- Job: the drum of a rover wheel. It carries a soft tyre and joins the wheel's two side discs.
- Datum: the wheel's centre, z along the axle.
- Tyre: bore 211 mm, to be stretched over the drum. It bears on 20 inner webs, one every 18° from 0°, and on a bead at each side. Under each web end, at z = ±54, the bead has a pocket 8.2 × 8.2 mm, 2 mm deep.
- Side discs: 4 mm plates, 212 mm across, against z = ±60. Each has six 3.2 mm holes on a 202 mm circle, the first at 0°.
- A hub 78 mm across runs through the middle.
- Loads: 35 N m peak torque, 300 N upright, 300 N sideways at the tread.
- Sand, dust and stones.
- Four a year.

The drum has to fill a stretched tyre, drive it without slip and give two discs something to screw into. With four a year and 40 pockets to match, I print it in PA12 powder, where the keys cost no extra set-up.

The shell is 212 mm across, 120 mm long and 2 mm thick. It is 1 mm larger than the tyre's bore, which gives the stretch. Forty keys, 8 × 8 mm and 1.5 mm proud, fit the pockets with 0.2 mm of play across and along, and 0.5 mm over their tops. At peak they share 35 N m / 0.106 m = 330 N, about 8 N each, and they also stop the tyre from walking off sideways.

A 2 mm wall can't hold a screw. Six 9 mm bosses therefore run the full length on the 202 mm circle, with 2.2 mm pilot holes, 12 mm deep, at both ends for 2.9 mm tapping screws. Between the discs the bosses also act as ribs. Both ends are open, so the powder falls out.

CAD program (CadQuery, mm):

```python
"""Rim barrel."""

import cadquery as cq

TYRE_WEBS = 20
RIM_KEY = (1.5, 8, 8)
RIM_KEY_Z = 54
RIM_D = 212
RIM_HALF = 60
RIM_PCD = 202
PILOT = 2.2


def rim_keys():
    """Under each web and bead; they carry the torque and the side load"""
    high, wide, long = RIM_KEY
    keys = cq.Workplane("XY", origin=(0, 0, -RIM_KEY_Z)).polarArray(RIM_D / 2, 0, 360, TYRE_WEBS).box(2 * high, wide, long)
    return keys.union(keys.translate((0, 0, 2 * RIM_KEY_Z)))


barrel = (
    cq.Workplane("XY", origin=(0, 0, -RIM_HALF))
    .circle(RIM_D / 2)
    .circle(RIM_D / 2 - 2)
    .extrude(2 * RIM_HALF)
    .faces("|Z")
    .edges()
    .chamfer(0.4)
)
bosses = (
    cq.Workplane("XY", origin=(0, 0, -RIM_HALF))
    .polarArray(RIM_PCD / 2, 0, 360, 6)
    .circle(9 / 2)
    .extrude(2 * RIM_HALF)
)
barrel = barrel.union(bosses).union(rim_keys())

for side in (-1, 1):
    holes = (
        cq.Workplane("XY", origin=(0, 0, side * RIM_HALF))
        .polarArray(RIM_PCD / 2, 0, 360, 6)
        .circle(PILOT / 2)
        .extrude(-side * 12)
    )
    barrel = barrel.cut(holes)

result = barrel
```
